Between a robot's tool flange and its spindle head we need a joining piece. Datum: the flange's face and centre.

The flange is ISO 9409-1-100-6-M8: six M8 threads on a 100 mm circle at 0, 60, 120° and so on, an 8 mm pin on the same circle at 30°, and a 63 H7 recess 6 mm deep. It is 14 mm thick.

The head's flat back plate lies against our front face. It has four 9 mm holes at (±45, ±40) and two reamed 8 mm holes at (0, ±60). Its screws come from the front, so nothing may stand proud of our face.

The head and its load are 60 kg. The last axis can twist the joint with 700 N m, and the wrist can bend it with as much. Extra thickness pushes the load further out. The head must return to its place after it has been off. 400 a year.

Weight and thickness at the tool both load the wrist, so this is a 6061-T6 disc only 16 mm thick, turned from bar and then drilled. The diameter of 146 mm leaves 9 mm of metal outside the dowels.

A 62.94 mm spigot, 5 mm long, centres it in the flange, and the 8 mm pin clocks it. The six M8 heads are sunk 8.5 mm, just below the front face. That leaves 7.5 mm under them and lets M8 × 20 screws reach 12.5 mm into the flange.

Four M8 threads hold the back plate. Their friction carries about 4 × 17 kN × 0.15 × 0.06 m = 610 N m, less than the 700 N m twist. Two 8 mm dowels, 120 mm apart, take the rest, and they bring the head back to its place. Their holes are reamed in one set-up and hold 0.02 mm. A 40 mm bore through the middle saves weight.

The model, in CadQuery:

```python
"""Adapter."""

import math
import cadquery as cq

SLIP = 0.06
LEAD_IN, REAM_STOCK = 0.5, 0.3
CLEAR = {3: 3.4, 4: 4.5, 5: 5.5, 6: 6.6, 8: 9, 10: 11, 12: 13.5, 16: 17.5, 20: 22}


def polar(r, angle):
    return r * math.cos(math.radians(angle)), r * math.sin(math.radians(angle))


def circle(d, count, first=0):
    return [polar(d / 2, first + k * 360 / count) for k in range(count)]


def grid(xs, ys):
    return [(x, y) for x in xs for y in ys]


FLANGE_CENTRE = 63
FLANGE_TAPS = circle(100, 6)
FLANGE_PIN = [polar(50, 30)]
ADAPTER_D = 146
ADAPTER_THICK = 16
ADAPTER_TAPS = grid((-45, 45), (-40, 40))
HEAD_DOWELS, SUNK_M8 = grid((0,), (-60, 60)), 8.5

spigot = (
    cq.Workplane("XY")
    .circle((FLANGE_CENTRE - SLIP) / 2)
    .extrude(-5)
    .edges("<Z")
    .chamfer(LEAD_IN)
)

adapter = (
    cq.Workplane("XY")
    .circle(ADAPTER_D / 2)
    .extrude(ADAPTER_THICK)
    .edges("%CIRCLE")
    .chamfer(LEAD_IN)
    .union(spigot)
    .faces(">Z")
    .workplane(origin=(0, 0, ADAPTER_THICK))
    .hole(40)
)

# flange screws, with their heads sunk
adapter = adapter.pushPoints(FLANGE_TAPS).cboreHole(CLEAR[8], 15, SUNK_M8)

# flange pin
adapter = adapter.pushPoints(FLANGE_PIN).hole(8)

# back plate screws
adapter = adapter.pushPoints(ADAPTER_TAPS).hole(8)

# back plate dowels, drilled 1 deeper than they are reamed
adapter = adapter.pushPoints(HEAD_DOWELS).hole(8, 10)
adapter = adapter.pushPoints(HEAD_DOWELS).hole(8 - REAM_STOCK, 10 + 1)

result = adapter
```
